The middle 990 mm of a drone's wing needs a top surface that closes its torsion box: 422 mm chord, 14% thick, 2% camber, meeting the lower skin at the chord plane along an 8 mm carbon tube behind the leading edge. Measured from the wing's centre and leading edge, keys and 10 mm bolt heads must pass at 108 mm either side, 109 and 256 mm aft; leads pass at the centre, 181 mm aft, and 327 mm to port, 247 mm aft; and 42 mm wide boom fairings come through 448 mm either side, from 298 mm aft to the trailing edge. It is bonded to ribs and carbon spar caps, carries about 20 N m of wing torque in rain and sun, and 20 are made a year.

Torque and a fair surface are what this skin is for; the carbon caps take the bending. I use 0.8 mm birch plywood with its grain at 45°, along the diagonals where torsion pulls and pushes. It also moves little with heat beside the carbon. Away from the fairings the box encloses about 0.017 m², so 20 N m gives 20 / (2 × 0.017 × 0.0008) = 0.7 MPa of shear.

With a constant chord the skin curves one way only. It can be laser-cut flat and rolled hot, with no mould to pay for over 20 wings. Its front edge is trimmed 0.1 mm short of the seam.

Four 11.5 mm holes admit the wing bolts, and two 8 mm holes the leads. The fairings enter round-nosed notches 42.3 mm wide, open at the trailing edge, with room for a glue line. Sealing and paint keep water out of the wood, and the lamp and receiver bonded over the lead holes close those. Left open to the sky, the four bolt holes would let rain into the wing, so each is covered with a round 25 mm patch of weatherproof tape once its bolt is tight, before the drone flies. The patch laps the painted skin by about 6.7 mm all round. It is peeled off to reach the bolt, and a new one goes on afterwards.

The model, in CadQuery:

```python
"""Upper centre skin."""

import math
import cadquery as cq

SKIN = 0.8  # wing and tail skins
GLUE = 0.15  # epoxy line
SEAM = 0.1  # a skin or shell is trimmed so far short of its seam
WING_FOIL = (0.14, 0.02, 0.9)  # four-digit section: thickness and camber as shares of the chord; half of the trailing edge in mm
WING_Y = 755
WING_Z = 529
INCIDENCE = 2
CENTRE_HALF, ROOT_CHORD = 495, 422
WING_BOLT_X, WING_BOLT_YS = 108, (865, 1012)
POST_HEIGHT = 60
STROBE_Y = 181
PUCK_X = 327
PUCK_Y = 247
BOOM_X = 448
BLISTER_NOTCH = (408, 23, 110)  # y, half width and half length of the ellipse at its front
SADDLE_HALF = 21
RAIL_TOP = 488
FAR = 600  # a cut that runs through all

WING = cq.Location((0, WING_Y, WING_Z), (1, 0, 0), -INCIDENCE)


def foil_point(root, chord, inset, foil):
    """A point of the upper surface, at root squared of the chord, moved inward by inset."""
    thickness, camber, tail = foil

    def surface(s):
        u = s * s
        half = 5 * thickness * (0.2969 * s - 0.126 * u - 0.3516 * u ** 2 + 0.2843 * u ** 3 - 0.1036 * u ** 4)
        return cq.Vector(chord * u, chord * (half + 4 * camber * u * (1 - u)) + tail * u)

    way = (surface(root + 1e-4) - surface(root - 1e-4)).normalized()
    return surface(root) + cq.Vector(way.y, -way.x) * inset


def foil_half(half_span, inset, end, foil, past):
    """What lies above the chord plane, and past it with draft."""
    step = math.sqrt(end) / 12
    point = lambda k: foil_point(k * step, ROOT_CHORD, inset, foil)
    points = [point(k) for k in range(13)]
    ways = [(point(k + 0.01) - point(k - 0.01)) * 50 for k in (0, 12)]
    return (
        cq.Workplane("YZ")
        .spline(points, tangents=ways, parameters=list(range(13)), scale=False)
        .lineTo(points[-1].x + past / 2, -past)
        .lineTo(points[0].x - past / 10, -past)
        .close()
        .extrude(half_span, both=True)
    )


def blister_notches(play=0):
    """Where the fairings come out of the skin."""
    y, half, length = BLISTER_NOTCH
    back = ROOT_CHORD + 5
    saddles = (
        cq.Workplane("XY")
        .pushPoints([(BOOM_X, back / 2), (-BOOM_X, back / 2)])
        .rect(2 * (SADDLE_HALF + play), back)
        .extrude(50)
    )
    return (
        cq.Workplane("XY")
        .pushPoints([(BOOM_X, y), (-BOOM_X, y)])
        .ellipse(half + play, length + play)
        .extrude(50)
        .intersect(saddles)
    )


def wing_bolts():
    """Where the bolts pass the skin, in the wing's frame."""
    places = [
        WING.inverse * cq.Location((way * WING_BOLT_X, y, RAIL_TOP + POST_HEIGHT + 6))
        for way in (1, -1)
        for y in WING_BOLT_YS
    ]
    return [place.toTuple()[0][:2] for place in places]


skin = foil_half(CENTRE_HALF, 0, 1.01, WING_FOIL, past=3).cut(foil_half(FAR, SKIN, 1.02, WING_FOIL, past=6))
limits = cq.Workplane("XY", origin=(-FAR, -10, SEAM)).box(2 * FAR, ROOT_CHORD + 10, 100 - SEAM, centered=False)

bolt_holes = cq.Workplane("XY").pushPoints(wing_bolts()).circle(5.75).extrude(50)  # taped over once the bolt is tight
lead_holes = cq.Workplane("XY").pushPoints([(0, STROBE_Y), (PUCK_X, PUCK_Y)]).circle(4).extrude(50)

result = (
    skin.intersect(limits)
    .cut(blister_notches(GLUE))
    .cut(bolt_holes)
    .cut(lead_holes)
)
```
